A motor drive's two fans wear out first, so they sit on this part, which the user draws out downward and pushes back by hand while the drive hangs on the wall. In mm, with x from the middle and d out from the wall, it closes an opening in the drive's bottom at x ±67, d 11.5 to 84.5, in a wall 1.7 thick, with a recess 1 deep outside it at x ±68.7, d 8.8 to 86.7. The fans are 60 x 60 x 38, weigh 125 g each, have a 57.5 bore, a 32 hub and holes at 50 for 4.8 screws, and stand at x ±30.5, d 44, blowing up; their common plug, 14 x 6.5 x 20, and a harness 4.7 thick are held at d 79. Dusty air enters at up to 50 °C, fingers must stay off the blades, and yearly need is 20,000.

Exchange by hand means that the fastening has to be the handle as well. At each end stands a U-shaped clip, 16 wide and 1.8 thick. Its outer leg catches behind the opening's edge with a barb and ends in a tab below. The barb overlaps the edge by 0.9, and the leg has 2.4 of room to bend inward, so pinching both tabs frees the carrier. 

I mould it in flame-retardant PC-ABS, which is tough enough for sprung clips and lets grille, clips and holders come out of one tool. The plate is 2 thick and lies in the recess. Under each fan the grille has ring gaps of 4, too narrow for a finger, round a closed disc of 27.5 that lies under the hub and covers no blade.

Two ribs, 8 high, locate the fans with 0.5 of play. Against one of them, snap arms hold plug and harness; two posts take the force of plugging.

The model, in build123d:

```python
"""Fan carrier. Two clips hold it: pinched together, they free it and are the grip to draw it out by.

X is the brief's x. Y runs toward the wall from the fans' axes, so y = 44 - d. Z runs up from the plate's upper face, on which the fans stand.
"""

from math import radians, tan
from build123d import *

THIN = 2
DRAFT = 0.5
SHUT_OFF = 3
SEAM = 0.5
SNUG = 0.05
PLAY = 0.2
CORNER_R = 2
EDGE_R = 1
ROOT_R = 0.8
SMALL_R = 0.5
FAR = 200
BARB_LAND = 0.7
BARB_RAMP = 2.4
BARB_TIP = 0.4
BARB_INSET = 0.3
FAN = 60
FAN_HOLES = 50
FAN_BORE = 57.5
FAN_D = 44
FAN_X = (-30.5, 30.5)
FAN_FLANGE = (68.5, (9, 86.5))
FAN_RIM, FAN_RIM_T, FAN_SCREW_HOLE = 8, 1.5, 5.2
CLIP_X, CLIP_T, CLIP_W, CLIP_H, CLIP_TAB = (60.8, 66.8), 1.8, 16, 12, 12
FAN_CATCH, FAN_BARB = 1.9, 1.1
FAN_PLUG, FAN_PLUG_X, FAN_PLUG_D, FAN_PLUG_ARM, FAN_PLUG_STOP = (14, 6.5, 20), -13, 79.3, (8, 1.6, 1.1), 1.1  # JST SM, 6-way
LOOM_CLIP = 4.2
LOOM_CLIP_X = 30
LOOM_CLIP_ARM = (6, 1.3, 0.6)
GRILLE_RINGS, GRILLE_PITCH, GRILLE_GAP, SPOKES = 3, 5.5, 4, (45, 135)
RIB_T = 1.3
CUT, KEEP = Mode.SUBTRACT, Mode.INTERSECT
ALL = (-FAR, FAR)


def about(middle, size):
    return middle - size / 2, middle + size / 2


def grown(span, by):
    return span[0] - by, span[1] + by


def pad(xs, ys, zs, draft=0, r=0, mode=Mode.ADD):
    """A rectangle sketched at zs[0] and extruded to zs[1], narrowing by the draft."""
    with BuildSketch(Plane.XY.offset(zs[0])) as plan:
        with Locations((sum(xs) / 2, sum(ys) / 2)):
            Rectangle(abs(xs[1] - xs[0]), abs(ys[1] - ys[0]))
        if r:
            fillet(plan.vertices(), r)
    return extrude(plan.sketch, zs[1] - zs[0], taper=draft, mode=mode)


def pegs(places, diameter, zs, draft=0, mode=Mode.ADD):
    """Circles sketched at zs[0] and extruded to zs[1], narrowing by the draft."""
    with BuildSketch(Plane.XY.offset(zs[0])) as plan:
        with Locations(*places):
            Circle(diameter / 2)
    return extrude(plan.sketch, zs[1] - zs[0], taper=draft, mode=mode)


def round_root(part, z, radius=ROOT_R):
    """Blends the ribs or bosses that were added last into the face at z that they stand on."""
    fillet(part.edges(Select.LAST).filter_by_position(Axis.Z, *about(z, PLAY / 2)), radius)


def snap_arm(root, along, toward, length, wide, thick, barb, ease=0):
    """A drafted arm whose barb catches that length from the root; the root lies on the barb's side. A barb that is eased by an angle lets go when pulled."""
    along, toward = Vector(along), Vector(toward)
    back = barb * tan(radians(ease))
    nose = back + BARB_TIP + BARB_RAMP * barb
    with BuildSketch(Plane(root, x_dir=toward, z_dir=along)) as foot:
        Rectangle(thick, wide, align=(Align.MAX, Align.CENTER))
    extrude(foot.sketch, length + nose, taper=DRAFT)
    with BuildSketch(Plane(root, x_dir=along, z_dir=along.cross(toward))) as hook:
        Polygon((length - BARB_INSET * back / barb, -BARB_INSET), (length + back, barb), (length + back + BARB_LAND * barb, barb), (length + nose, -BARB_INSET), align=None)
    extrude(hook.sketch, wide / 2 - BARB_INSET, both=True)


def clip_gap():
    with BuildPart() as room:
        pad(grown(CLIP_X, -CLIP_T), ALL, (0, CLIP_H - CLIP_T), DRAFT)
        fillet(room.faces().sort_by(Axis.Z)[-1].edges().filter_by(Axis.Y), EDGE_R)
    return room.part


def fan_clip():
    """A U-shaped spring whose outer leg catches behind the housing's wall and ends outside it, in a tab to pinch."""
    outer, ys = CLIP_X[1], about(0, CLIP_W)
    with BuildPart() as part:
        pad(CLIP_X, ys, (0, CLIP_H), DRAFT)
        fillet(part.faces().sort_by(Axis.Z)[-1].edges().filter_by(Axis.Y), EDGE_R + CLIP_T)
        add(clip_gap(), mode=CUT)
        pad((outer - CLIP_T, outer), ys, (0, -CLIP_TAB), DRAFT)
        with BuildSketch(Plane.XZ):
            root, tip = outer - BARB_INSET, outer + FAN_BARB
            Polygon((root, FAN_CATCH), (tip, FAN_CATCH), (tip, FAN_CATCH + BARB_LAND * FAN_BARB), (root, FAN_CATCH + BARB_TIP + BARB_RAMP * FAN_BARB), align=None)
        extrude(amount=CLIP_W / 2 - BARB_INSET, both=True)
    return part.part


def carrier_arms():
    """The snap arms that hold the fans' plug and their harness against the carrier's rim: place, height of the catch, and sizes."""
    rim = FAN_D - FAN_PLUG_D + FAN_PLUG[1] / 2
    return [((FAN_PLUG_X, rim - FAN_PLUG[1]), FAN_PLUG[2] + SNUG, FAN_PLUG_ARM), ((LOOM_CLIP_X, rim - LOOM_CLIP), LOOM_CLIP, LOOM_CLIP_ARM)]


def arm_window(place, high, arm):
    """The room under an arm's barb, down through the carrier; its three open sides lean."""
    (x, y), (wide, _, barb) = place, arm
    flare = (high + THIN) * tan(radians(SHUT_OFF))
    with BuildPart() as room:
        pad(about(x, wide + 2 * flare), about(y, 2 * (barb + SEAM + flare)), (-THIN, high), SHUT_OFF)
        pad(ALL, (y, FAR), ALL, mode=KEEP)
    return room.part


half, depths = FAN_FLANGE
with BuildPart() as part:
    with BuildSketch():
        with Locations((0, FAN_D - sum(depths) / 2)):
            RectangleRounded(2 * half, depths[1] - depths[0], CORNER_R)
        with Locations((-half, 0), (half, 0)):
            Rectangle(2 * (half - CLIP_X[0] - CLIP_T), CLIP_W + 2 * RIB_T, mode=CUT)
        with Locations(*[(x, 0) for x in FAN_X]):
            for ring in range(GRILLE_RINGS):
                Circle(FAN_BORE / 2 - GRILLE_PITCH * ring, mode=CUT)
                Circle(FAN_BORE / 2 - GRILLE_PITCH * ring - GRILLE_GAP)
            for turn in SPOKES:
                Rectangle(FAN, THIN, rotation=turn)
            with GridLocations(FAN_HOLES, FAN_HOLES, 2, 2):
                Circle(FAN_SCREW_HOLE / 2, mode=CUT)
    extrude(amount=-THIN)
    for side in (-1, 1):
        pad(about(0, 2 * FAN), about(side * ((FAN + FAN_RIM_T) / 2 + SMALL_R), FAN_RIM_T), (0, FAN_RIM), DRAFT, SMALL_R)
        round_root(part, 0, SMALL_R)
    for place, high, arm in carrier_arms():
        add(arm_window(place, high, arm), mode=CUT)
        snap_arm((*place, 0), (0, 0, 1), (0, 1, 0), high, *arm)
    pegs([(end, FAN_D - FAN_PLUG_D) for end in about(FAN_PLUG_X, FAN_PLUG[0] + THIN + PLAY)], THIN, (0, FAN_PLUG_STOP), DRAFT)  # they take the push and pull of plugging
    clip = fan_clip()
    with PolarLocations(0, 2):
        add(clip)

result = part.part
```
